This part is the top of a floor-standing table that carries a six-axis robot arm; 300 are needed a year. From its centre, the robot's foot has 22 mm holes at (±192.5, ±160) and (±160, ±200) mm, and 12 mm dowel holes at (±115, 208). Below, four 100 mm square tube legs with 8 mm corners are centred on (±295, ±295), joined along the edges by 100 mm rails. The arm tips the top with up to 7,000 N·m and twists it with 5,600 N·m. A hose clip (M4) and an earth stud (M5) attach from below at (−40, −110) and (110, −160). The plant is dusty and sometimes wet.

The top has to pass the robot's moments into legs that are welded tube, so I make it from weldable S235 plate, laser-cut to 690 mm square. That ends it flush with the legs' outer faces, and its 8 mm corners match theirs.

The thickness comes from the threads. The arm swings all round, so the worst tipping is over a corner: 7,000 N·m then pulls the outermost screw with about 7 kN (7,000 × 0.256 / 0.258). In 20 mm plate an M20 thread is one diameter long, so the robot screws straight into the top and no nuts are needed underneath.

The dowel holes are reamed 13 mm deep and stay blind, so a dowel can't fall through. The clip and earth threads are blind too, which keeps the upper face closed. Threads and dowel holes are made in a jig, since the laser's edge is no fit. The dowels sit tight in both pieces, so their holes get the last cut after welding, through the robot's foot and the top together, lined up and screwed down bare; the two then stay a pair. The plate is painted after welding, with the seats masked.

The model, in CadQuery:

```python
"""Table top."""

import cadquery as cq

PITCH = {3: 0.5, 4: 0.7, 5: 0.8, 6: 1, 8: 1.25, 10: 1.5, 12: 1.75, 16: 2, 20: 2.5}


def corners_of(w, h):
    return [(-w / 2, -h / 2), (w / 2, -h / 2), (w / 2, h / 2), (-w / 2, h / 2)]


def jigged(size, depth):
    """A blind H7 hole from a drill jig: it is reamed right down to the drill's point."""
    d, depth = round(size - 0.2, 1), depth + 1
    return (
        cq.Workplane("XZ")
        .polyline([(0, 0), (size / 2, 0), (size / 2, -depth), (d / 2, -depth), (0, -depth - 0.3 * d)])
        .close()
        .revolve(360, (0, 0), (0, 1))
        .val()
    )


def tapped(x, y, size, depth):
    """A blind tapped hole, up from the underside, with its deeper pilot hole."""
    pitch = PITCH[size]
    thread = cq.Workplane("XY", origin=(x, y, 0)).circle(size / 2).extrude(depth)
    pilot = cq.Workplane("XY", origin=(x, y, 0)).circle((size - pitch) / 2).extrude(depth + 2.5 * pitch)
    return thread.union(pilot)


EARTH_THREAD = 5
TABLE = 690
TABLE_TOP = 20
TUBE_CORNER = 8
FOOT_BOLTS = corners_of(385, 320) + corners_of(320, 400)
FOOT_DOWELS = [(-115, 208), (115, 208)]

plate = (
    cq.Workplane("XY")
    .box(TABLE, TABLE, TABLE_TOP, centered=(True, True, False))
    .edges("|Z")
    .fillet(TUBE_CORNER)
)

# robot bolts
plate = plate.cut(cq.Workplane("XY").pushPoints(FOOT_BOLTS).circle(20 / 2).extrude(TABLE_TOP))

# dowel holes
dowel_hole = jigged(12, 12)
for x, y in FOOT_DOWELS:
    plate = plate.cut(cq.Workplane(obj=dowel_hole.moved(cq.Location((x, y, TABLE_TOP)))))

# clip screw
plate = plate.cut(tapped(-40, -110, 4, 9))

# earth stud
plate = plate.cut(tapped(110, -160, EARTH_THREAD, 13))

result = plate
```
